For 2,000 air slides a year, one each:
- It passes up to 343 N along the stroke, either way, from the driving yoke to the table above it, and carries the roller over which a dust band runs.
- Datum: the floor of the yoke's seat. Seat and table pocket are both 21 mm across and 16.15 mm along the stroke, with 1.6 mm corners.
- The yoke bears on it over the middle 9 mm, up to 3.6 mm high. The table bears from 1.1 mm upward, outside the middle 13.6 mm; its pocket ends at 5.9 mm.
- The band, 12.8 mm wide with its lining, passes along the stroke over the roller.
- Roller: 3.8 mm diameter, 13.2 mm long, on a 2 × 20 mm pin, axis across the stroke at 2.24 mm.
- The table must be free to shift 0.5 mm sideways.

The part is a small key with a window, loaded in compression and bending. It has one pressing direction apart from the pin hole, so pressed and sintered iron powder gives it nearly finished; only the hole is drilled and reamed.

The frame is 20 × 16 mm. That leaves 0.5 mm sideways on each side, but only 0.15 mm in all along the stroke. Two bars, 3.4 mm high, meet the yoke: 343 / (9 × 3.4) = 11 MPa. Two cheeks, 5.4 mm high, reach up into the table and bear there at about 25 MPa on their flat ends, which suits steel better than a plastic.

The cheeks are 13.6 mm apart, so the band passes between them. A 5 mm window takes the roller, whose top stands 0.7 mm above the bars. The pin slips into a 2.02 mm hole, and the pocket's walls keep it in, so it needs no clip.

The part in build123d (millimetres):

```python
"""Coupler."""

from math import cos, radians, tan
from build123d import *

drill_point = 140
ridge_z = 29.5
band_t = 0.2
lining_t = 0.6
bead_h = 0.4
recess_z = ridge_z - band_t - lining_t
crest_r, trough_r, hump_angle = 95, 45, 20
band_rise = (crest_r + trough_r) * (1 - cos(radians(hump_angle)))
lane_z = 32.6
coupler_w, coupler_len, coupler_r, coupler_bar_z, coupler_top = 20, 16, 1.6, 36, 38
roller_d = 3.8
roller_window = 5
shaft_hole_d = 2.02  # a slip fit; the walls of the table's pocket keep the shaft in
roller_z = recess_z + band_rise - bead_h - roller_d / 2
band_way_w = 13.6
ON_BASE = (Align.CENTER, Align.CENTER, Align.MIN)
RIGHT = (1, 0, 0)


def hole(at, along, d, depth, point=False, lead=0):
    """Cuts a hole in the part being built, with a drill's point and a lead-in chamfer if asked."""
    with Locations(Plane(origin=at, z_dir=along)):
        Cylinder(d / 2, depth, align=ON_BASE, mode=Mode.SUBTRACT)
        if lead:
            Cone(d / 2 + lead, d / 2, lead, align=ON_BASE, mode=Mode.SUBTRACT)
        if point:
            with Locations((0, 0, depth)):
                Cone(d / 2, 0, d / 2 / tan(radians(drill_point / 2)), align=ON_BASE, mode=Mode.SUBTRACT)


def coupler_body():
    """As pressed: a frame with two raised cheeks, between which the band passes."""
    with BuildPart() as body:
        with BuildSketch():
            RectangleRounded(coupler_w, coupler_len, coupler_r)
            Rectangle(band_way_w, roller_window, mode=Mode.SUBTRACT)
        extrude(amount=coupler_top - lane_z)
        with Locations((0, 0, coupler_bar_z - lane_z)):
            Box(band_way_w, coupler_len, coupler_len, align=ON_BASE, mode=Mode.SUBTRACT)
    return body.part


with BuildPart() as coupler:
    add(coupler_body())
    hole((-coupler_w / 2, 0, roller_z - lane_z), RIGHT, shaft_hole_d, coupler_w)

result = coupler.part
```
